Design the spool that winds a shifter's wire, 300,000 a year. It turns 55° on an 8.3 mm bush between two fixed plates 10.7 mm apart; heights count down from the upper plate. The 1.2 mm wire runs 12.2 mm from the axis at 2.5 mm down, pulls with up to 250 N, and has a 4 × 4 mm head. A new wire is pushed in from behind, straight along its own line. The spool must turn with a 2 mm steel ratchet plate at 8.5 to 10.5 mm, in one position only. Pawls move in that layer. A pin with a retaining ring moves round the spool too: it reaches up to 6.5 mm down and in to a radius of 10.3 mm. A return spring, 0.8 mm wire coiled 14.2 mm across its centre line and 4.3 mm high, works between spool and upper plate.

Groove, head pocket, spring room and spline in one piece suggest moulding: PA6-GF30, with slides along the wire for pocket and groove.

The rim reaches 13.2 mm radius over 60°, enough for the 55° turn, with a 1.7 mm groove. It starts 6 mm down, 0.5 mm above the pin. Below it the drum is only 9.9 mm in radius and passes inside the ring.

The head lies in a 4.7 mm pocket, open to the rear and upward, where the plate closes it. The pocket narrows as a funnel to a 1.6 mm throat, so a new wire finds its way. The head's cone bears on about 8 mm²: 31 MPa at 250 N.

The ratchet sits on a hub with five keys. The sixth is missing, so it fits at one angle only. With all five at 60°, the keys would lie mirror-symmetric about the gap, and the flat plate would also go on upside down, with its teeth facing the wrong way. So one key beside the gap stands 10° into it, at 130° in the model instead of 120°. Upside down, the plate is then 5° off at every key even when turned to suit best, and overlaps them by 0.5 mm. The ratchet's designer is asked to move that keyway by the same 10°. The torque of 3.05 N m loads the flanks with about 45 MPa if all five share. An annular pocket between 6.2 and 8.3 mm radius takes the spring. The bore is 8.5 mm, for 0.2 mm of play.

The model, in OpenSCAD:

```openscad
// Spool. Its axis is z, which counts up; the upper plate's underside, from which the brief counts down, lies at z = 38 (BASE_Z).

$fn = 96;
eps = 0.01;

WIRE_D = 1.2;  // standard shift wire with its 4 x 4 head
WIRE_HEAD = 4;
WIRE_R = 12.2;
WIRE_Z = 35.5;
WIRE_ANGLE = 8;
SEAM = 29.5;
END_PLAY = 0.2;
SHEET = 2;
BASE_Z = 38;
SPOOL_Z = SEAM;
PAWL_Z = SEAM - SHEET;
PIN_TOP = SPOOL_Z + 2;
HUB_R = 5.5;
KEY_R = 7.2;
KEY_W = 3.4;
KEYS = 5;
KEY_SHIFT = 10;  // degrees by which the last key stands into the gap; the ratchet's keyway must have the same
SPRING_WIRE = 0.8;
SPRING_FOOT = [7.35, 185];  // radius and angle
DRUM_R = 9.9;
RIM_R = 13.2;
POCKET_R = 8.3;
FLOOR_T = 3.1;
SPOOL_TOP = BASE_Z - END_PLAY;
SPOOL_BORE = 8.5;
ARBOR_R = 6.2;
SPOOL_HOLE = 1.4;
DRUM_Z = SPOOL_Z + 0.8;  // the drum stands clear of the pawls, the rim of the drive pin
RIM_Z = PIN_TOP + 0.5;
RATCHET_SEAT = 18;
RIM_ARC = 60;
GROOVE_W = 1.7;
THROAT_D = 1.6;
HEAD_POCKET = 4.7;
HEAD_SEAT = -2;  // the seat is a funnel that leads a new wire into the throat
SEAT_CONE = 30;
ANCHOR = [[-5.5, -7, 0], [-5.5, -15.8, 1], [1, -15.8, 4], [6, -14.3, 0.6], [6, -7, 0]];  // along the wire
ROOT_ROUND = 0.5;
DRAFT = 0.6;

function polar(r, angle) = r * [cos(angle), sin(angle)];

function unit(v) = v / norm(v);

// A radius after the draft has narrowed it over that height.
function narrowed(r, height, angle = DRAFT) = r - height * tan(angle);

// A corner that lies r out along that angle and aside to the left of it.
function corner(angle, r, aside = 0, radius = 0) =
    let (p = polar(r, angle) + polar(aside, angle + 90))
    [p.x, p.y, radius];

// The corners of an edge that runs round the axle, with that radius at its ends.
function arc(r, start, end, radius = 0.5) =
    let (inset = 180 / PI / r, a = start + inset, b = end - inset)
    [corner(a, r, -1, radius), corner((a + b) / 2, r / cos((b - a) / 2), 0, r), corner(b, r, 1, radius)];

// The points that round corner p between its neighbours a and b, counter-clockwise.
function bend(a, p, b, r) =
    r == 0 ? [p] :
    let (
        u = unit(a - p),
        v = unit(b - p),
        half = acos(u * v) / 2,
        centre = p + r / sin(half) * unit(u + v),
        start = atan2(u.x, -u.y),
        sweep = 180 - 2 * half,
        steps = ceil(sweep * $fn / 360)
    )
    [for (k = [0:steps]) centre + polar(r, start + sweep * k / steps)];

// The outline within corners [x, y, radius], which run counter-clockwise.
module rounded(corners) {
    n = len(corners);
    points = [for (c = corners) [c.x, c.y]];
    polygon([
        for (i = [0:n - 1])
            each bend(points[(i + n - 1) % n], points[i], points[(i + 1) % n], corners[i][2])
    ]);
}

// The convex shape within corners as a solid that narrows from z0 to z1.
module drafted(corners, z0, z1, angle = DRAFT) {
    hull() {
        translate([0, 0, z0])
            linear_extrude(eps)
                rounded(corners);
        translate([0, 0, z1 - eps])
            linear_extrude(eps)
                offset(delta = -(z1 - z0) * tan(angle))
                    rounded(corners);
    }
}

// A solid about z through [radius, z], closed on the axis.
module turned(profile) {
    rotate_extrude()
        polygon([[0, profile[0].y], each profile, [0, profile[len(profile) - 1].y]]);
}

// A boss or core pin, d across at z0 and narrowing toward z1.
module peg(d, z0, z1, angle = DRAFT) {
    turned([[d / 2, z0], [narrowed(d / 2, abs(z1 - z0), angle), z1]]);
}

module rod(d, z0, z1) {
    peg(d, z0, z1, 0);
}

// Sets a part's z along the wire and its x upward.
module on_wire() {
    rotate(WIRE_ANGLE)
        translate([0, -WIRE_R, WIRE_Z])
            rotate([0, -90, 180])
                children();
}

// The spool's hub with its keys; one is missing and the last stands into the gap, so that the ratchet fits one way only.
module spline() {
    angles = [for (i = [0:KEYS - 2]) -120 + i * 360 / (KEYS + 1), 120 + KEY_SHIFT];
    translate([0, 0, PAWL_Z])
        linear_extrude(SHEET + eps)
            offset(r = 0.5) offset(delta = -0.5)
                offset(r = -0.5) offset(delta = 0.5) {
                    circle(HUB_R);
                    for (angle = angles)
                        rotate(angle)
                            translate([KEY_R - 1.5, 0])
                                square([3, KEY_W], center = true);
                }
}

// Radius and place along the wire at which the head's seat is d across.
function head_nose(d) = [d / 2, HEAD_SEAT + (WIRE_HEAD - d) / 2 * tan(SEAT_CONE)];

// The throat ahead of the wire's head, and the groove that it opens into.
module wire_groove(reach = RIM_R + 1) {
    width = WIRE_R + GROOVE_W / 2;
    translate([0, 0, WIRE_Z])
        rotate(WIRE_ANGLE)
            linear_extrude(GROOVE_W, center = true)
                difference() {
                    translate([0, -width])
                        square([reach, width]);
                    circle(WIRE_R - WIRE_D / 2);
                }
    on_wire()
        rod(THROAT_D, head_nose(THROAT_D).y, reach);
}

// Open to the rear and toward the upper plate, which closes it.
module head_pocket(reach = RIM_R) {
    half = HEAD_POCKET / 2;
    on_wire()
        intersection() {
            translate([0, 0, -reach])
                linear_extrude(reach)
                    rounded([
                        [-half, -half, half - 0.1],
                        [half + 1, -half, 0],
                        [half + 1, half, 0],
                        [-half, half, half - 0.1]
                    ]);
            turned([[HEAD_POCKET, -reach], head_nose(2 * HEAD_POCKET), head_nose(THROAT_D)]);
        }
}

// For the spring.
module spring_pocket(floor_z) {
    top = SPOOL_TOP + 1;
    rotate_extrude()
        rounded([
            [narrowed(ARBOR_R, floor_z - SPOOL_Z), floor_z, ROOT_ROUND],
            [narrowed(POCKET_R, SPOOL_TOP - floor_z), floor_z, ROOT_ROUND],
            [narrowed(POCKET_R, SPOOL_TOP - top), top, 0],
            [narrowed(ARBOR_R, top - SPOOL_Z), top, 0]
        ]);
}

// The centre of the hole on whose side the spring's foot presses.
function hook_hole(foot, wire, d) =
    polar(foot[0], foot[1]) - polar((d - wire) / 2, foot[1] + 90);

module spool() {
    floor_z = SPOOL_Z + FLOOR_T;
    tangent = WIRE_ANGLE - 90;
    difference() {
        union() {
            turned([
                [RATCHET_SEAT / 2, SPOOL_Z],
                [RATCHET_SEAT / 2, DRUM_Z],
                [narrowed(DRUM_R, RIM_Z - DRUM_Z), DRUM_Z],
                [DRUM_R, RIM_Z],
                [narrowed(DRUM_R, SPOOL_TOP - RIM_Z), SPOOL_TOP]
            ]);
            drafted([[0, 0, 0], each arc(RIM_R, tangent, tangent + RIM_ARC)], RIM_Z, SPOOL_TOP);
            rotate(WIRE_ANGLE)
                drafted(ANCHOR, RIM_Z, SPOOL_TOP);  // holds the wire's head
            spline();
        }
        spring_pocket(floor_z);
        rod(SPOOL_BORE, PAWL_Z - eps, SPOOL_TOP + eps);
        head_pocket();
        wire_groove();
        translate(hook_hole(SPRING_FOOT, SPRING_WIRE, SPOOL_HOLE)) {
            rod(SPOOL_HOLE, SPOOL_Z - eps, floor_z);
            peg(SPOOL_HOLE + 1.2, SPOOL_TOP + eps, floor_z - 0.6);
        }
    }
}

spool();
```
